- Each thigh wrap of a walking aid has two of these, left and right of the leg. A lace draws each one toward the front panel to tighten the wrap.
- Angles are from the thigh's front, heights down from the wrap's top edge.
- Under it: a padded band 129 high and 2 thick, which ends at 160°. The thigh's radius is 76 at the top and 60 at the bottom.
- Front panel: ends at 70°. An elastic strip joins it to this part.
- Two lace guides at 108°, 37 and 85 down, each 32 high; they reach 9 forward and 16 back.
- Behind the guides: loop tape, on which a closure across the back of the leg holds.
- Load: up to 60 N round the leg.
- Sweat, washing.
- 80 a year.

It needs room to travel in front and room for guides and tape behind. I start it at 98°, which leaves a 28° gap to the front panel: about 38 mm at the top and 30 mm at the bottom for the lace to close. The guides then stand 3 to 4 mm in from the edge. It ends at 170°, so a pair leaves 20° open at the back for the closure to bridge.

The cloth is 125 mm high, 2 mm short of the band at both edges, so as far as the band reaches, the padding and not a cut edge touches the leg. But the band ends 10° sooner than the cloth: the last 11 mm at the bottom and 14 mm at the top have no padding under them, and bare cut edges would chafe the leg there. So that end is faced inside with smooth polyamide knit, 0.6 mm thick, from 156° to 172°. The knit overlaps the band's end by 4 to 5 mm, where the padding gives way to it. It stands out 2 mm past the cloth above and below, and 2 to 3 mm behind: where the leg presses this rim up, it covers the whole 1.5 mm of the cut edge. A binding folded round the edge would lie as a ridge under the loop tape, which comes within 2 to 3 mm of the edge. The knit is cut cold, as a laser would leave its edge hard, and sewn on after the blank is cut and before the loop tape. Between the knits of a pair 16° stay open. 60 N over 125 by 1.5 mm is 0.3 MPa, little for a woven cloth, so 1.5 mm is chosen to lie flat under the guides.

The blank is laser-cut as a piece of the unrolled cone; a straight strip would gape at the lower edge. The blank is symmetrical from side to side, so all four places take the same one; the end that gets the knit makes it a wing for the left or the right of a leg, 40 of each a year.

The model, in CadQuery:

```python
"""Wing. z = 0 is the hip's centre, 187 above the wrap's top edge. It is drawn about the thigh's front (-Y); its place is 134° round from there, to the leg's left. The wing on the leg's right is its mirror image."""

import math
import cadquery as cq

THIGH_R, TAPER = 76, 0.125  # radius at the wrap's top edge, and its loss per mm toward the knee
WRAP_TOP = -187
WRAP_LOW = -316
BAND_T = 2
PANEL_T = 1.5
EDGE_IN = 2
WING_ANGLES = (98, 170)
KNIT_T, KNIT_SINK, KNIT_ANGLES = 0.6, 0.1, (156, 172)  # soft facing of the rear end; sink: by which its stitches draw it into the cloth


def thigh_radius(z, layer=0):
    return THIGH_R + (z - WRAP_TOP) * TAPER + layer * math.hypot(1, TAPER)


def ply(layer, thickness, angles, low, high):
    """Cloth laid round the thigh, its edges square to its faces; angles are from the front (-Y)."""
    out = thickness / math.hypot(1, TAPER)
    down = out * TAPER
    r_low, r_high = thigh_radius(low, layer), thigh_radius(high, layer)
    return (
        cq.Workplane("XZ")
        .polyline([(r_low, low), (r_low + out, low - down), (r_high + out, high - down), (r_high, high)])
        .close()
        .revolve(angles[1] - angles[0], (0, 0), (0, 1))
        .rotate((0, 0, 0), (0, 0, 1), angles[0] - 90)
    )


middle = sum(WING_ANGLES) / 2
layer = BAND_T
thickness = PANEL_T
angles = [a - middle for a in WING_ANGLES]
low = WRAP_LOW + EDGE_IN
high = WRAP_TOP - EDGE_IN

cloth = ply(layer, thickness, angles, low, high)
# The knit is as high as the band, and stands out past the cloth's cut edges
knit = ply(layer - KNIT_T + KNIT_SINK, KNIT_T, [a - middle for a in KNIT_ANGLES], WRAP_LOW, WRAP_TOP)

result = cloth.union(knit)
```
